- Sits on each end of a servo motor's stator stack, shapes the coil heads and keeps them off the iron.
- z = 0 on the stack's end face.
- Stack: bore 64 mm, twelve teeth 9 mm wide, with slots between them. Each slot has a 4 mm mouth and widens 33.2 mm from the axis; its floor lies 46.2 mm out along each tooth and 47.8 mm out in the middle.
- Coils: one per tooth, 1.26 mm wire, pulled tight. The first layer lies 34.8 to 45.2 mm from the axis and 5.4 mm either side of the tooth's centre line. It starts to bend at z = 3; heads reach z = 16.
- Slot liners stand 2.8 mm out of the stack and must not be dragged along.
- At one end a circuit board, 100 mm across, rests at z = 17. It has three 2 mm notches, centred on 49.3 mm radius at 105°, 225° and 345°.
- Rotor passing through: 62.6 mm. Housing bore: 103 mm.
- 150 °C, then resin impregnation.
- 800 a year, one shape for both ends.

PPS-GF40 softens past 90 °C and has well under half of its stiffness left at 150 °C, but that is still about 5 GPa, and tight wire cannot press it far out of shape: a pull of 40 N stretches the wire by only some 0.05 mm along the stack, and is gone once the saddles have given that much. Twelve formers in one piece are worth a mould, and using the same shape at both ends means only one.

A 3 mm plate covers the iron between bore and rim. On each tooth a half-round saddle of 4.5 mm radius carries the wire over without a sharp edge. It is hollow underneath, with 2 mm left at the crown. A fence 12 mm high stops the turns from sliding into the bore.

The outer rim is 17 mm high, above the coil heads, and carries the board. Three 1.6 mm pegs enter its notches and set its angle. A 2 mm lug over the floor of each slot blocks the liner.

Rim, fences and lugs have 1° of draft. The bore is 64.5 mm, so the rotor passes; the outside is 101 mm, clear of the housing.

The part in build123d (millimetres):

```python
"""End insulator. Coil former on one end of the stack: a saddle and a fence on each tooth, a stop for each liner, and a rim that carries the board."""

from math import cos, hypot, radians, sin, tan
from build123d import *

TEETH = 12
STATOR_BORE = 64
TOOTH_W, TOOTH_ROOT = 9, 46.2
SLOT_MOUTH, SLOT_ROOF, SLOT_R = 4, 33.2, 1  # the mouth, and a lane as wide between the coils, pass the winder's 3 mm needle
HALF_PITCH = 180 / TEETH
INSULATOR_D, INSULATOR_BORE, INSULATOR_T, INSULATOR_H = 101, 64.5, 3, 17
INSULATOR_WALL, FENCE_T, FENCE_W, FENCE_H, FENCE_AT = 2.4, 1.5, 8, 12, 33.4
STOP_W, STOP_H, STOP_AT = 2, 2, 46.6  # a lug over each end of a liner keeps it from being dragged along
PEG_D = 1.6
PEG_H = 2.5
PEGS = 3
PEG_START = 105
PEG_R = (INSULATOR_D - INSULATOR_WALL) / 2
DRAFT = 1


def polar(r, angle):
    return r * cos(radians(angle)), r * sin(radians(angle))


def spun(point, angle):
    """A point turned about the origin; a corner radius behind x and y is kept."""
    (c, s), (x, y, *rest) = polar(1, angle), point
    return (x * c - y * s, x * s + y * c, *rest)


def outline(corners, plane=Plane.XY):
    """A sketch through corners (x, y) or (x, y, radius)."""
    with BuildSketch(plane) as sketch:
        with BuildLine():
            Polyline([c[:2] for c in corners], close=True)
        make_face()
        for radius in sorted({c[2] for c in corners if len(c) > 2}):
            spots = [c for c in corners if c[2:] == (radius,)]
            fillet([v for v in sketch.vertices() if any(hypot(v.X - c[0], v.Y - c[1]) < 1e-4 for c in spots)], radius)
    return sketch.sketch


def half_section(corners):
    """A sketch to revolve about Z, through corners (radius, z)."""
    return outline(corners, Plane.XZ)


UP = (Align.CENTER, Align.CENTER, Align.MIN)


def slot_floor(inset=0):
    """The three corners at the bottom of a slot that lies along +X."""
    x, y = spun((TOOTH_ROOT - inset, TOOTH_W / 2 + inset), -HALF_PITCH)
    r = SLOT_R - inset
    return [(x, y, r), ((TOOTH_ROOT - inset) / cos(radians(HALF_PITCH)), 0, r), (x, -y, r)]


ROOF_HALF = SLOT_ROOF * tan(radians(HALF_PITCH)) - TOOTH_W / 2 / cos(radians(HALF_PITCH))
SLOT_NECK = [(STATOR_BORE / 2 - 1, -SLOT_MOUTH / 2), (SLOT_ROOF, -SLOT_MOUTH / 2), (SLOT_ROOF, -ROOF_HALF)]
SLOT_OUTLINE = SLOT_NECK + slot_floor() + [(x, -y) for x, y in reversed(SLOT_NECK)]


def saddle_pockets():
    """The hollows under the saddles of an end insulator."""
    with BuildPart() as pocket:
        with BuildSketch():
            with Locations(((FENCE_AT + PEG_R) / 2, 0)):
                RectangleRounded(PEG_R - FENCE_AT - 3, TOOTH_W - 3.4, 1.5)
        extrude(amount=INSULATOR_T + TOOTH_W / 2 - 2, taper=10)
    with BuildPart() as pockets:
        with PolarLocations(0, TEETH):
            add(pocket.part)
    return pockets.part


rim, lean = INSULATOR_D / 2, INSULATOR_H * tan(radians(DRAFT))
with BuildPart() as tooth:
    with BuildSketch(Plane.YZ.offset(FENCE_AT)):
        with Locations((0, INSULATOR_T)):
            Circle(TOOTH_W / 2)
            Rectangle(TOOTH_W, TOOTH_W, align=(Align.CENTER, Align.MIN), mode=Mode.INTERSECT)
    extrude(amount=PEG_R - FENCE_AT)
    with BuildSketch(Plane.XY.offset(INSULATOR_T)):
        with Locations((FENCE_AT, 0)):
            Rectangle(FENCE_T, FENCE_W)
    extrude(amount=FENCE_H - INSULATOR_T, taper=DRAFT)
with BuildPart() as insulator:
    with BuildSketch():
        Circle(PEG_R)
        Circle(INSULATOR_BORE / 2, mode=Mode.SUBTRACT)
        with PolarLocations(0, TEETH, HALF_PITCH):
            add(outline(SLOT_OUTLINE), mode=Mode.SUBTRACT)
    extrude(amount=INSULATOR_T)
    revolve(half_section([(rim - INSULATOR_WALL, 0), (rim, 0), (rim - lean, INSULATOR_H), (rim - INSULATOR_WALL + lean, INSULATOR_H)]), Axis.Z)
    with PolarLocations(0, TEETH):
        add(tooth.part)
    with BuildSketch(Plane.XY.offset(INSULATOR_T)):
        with PolarLocations((STOP_AT + PEG_R) / 2, TEETH, HALF_PITCH):
            Rectangle(PEG_R - STOP_AT, STOP_W)
    extrude(amount=STOP_H, taper=DRAFT)
    with Locations((0, 0, INSULATOR_H)), PolarLocations(PEG_R, PEGS, PEG_START):
        Cone(PEG_D / 2, PEG_D / 2 - 0.1, PEG_H, align=UP)
    add(saddle_pockets(), mode=Mode.SUBTRACT)

result = insulator.part
```
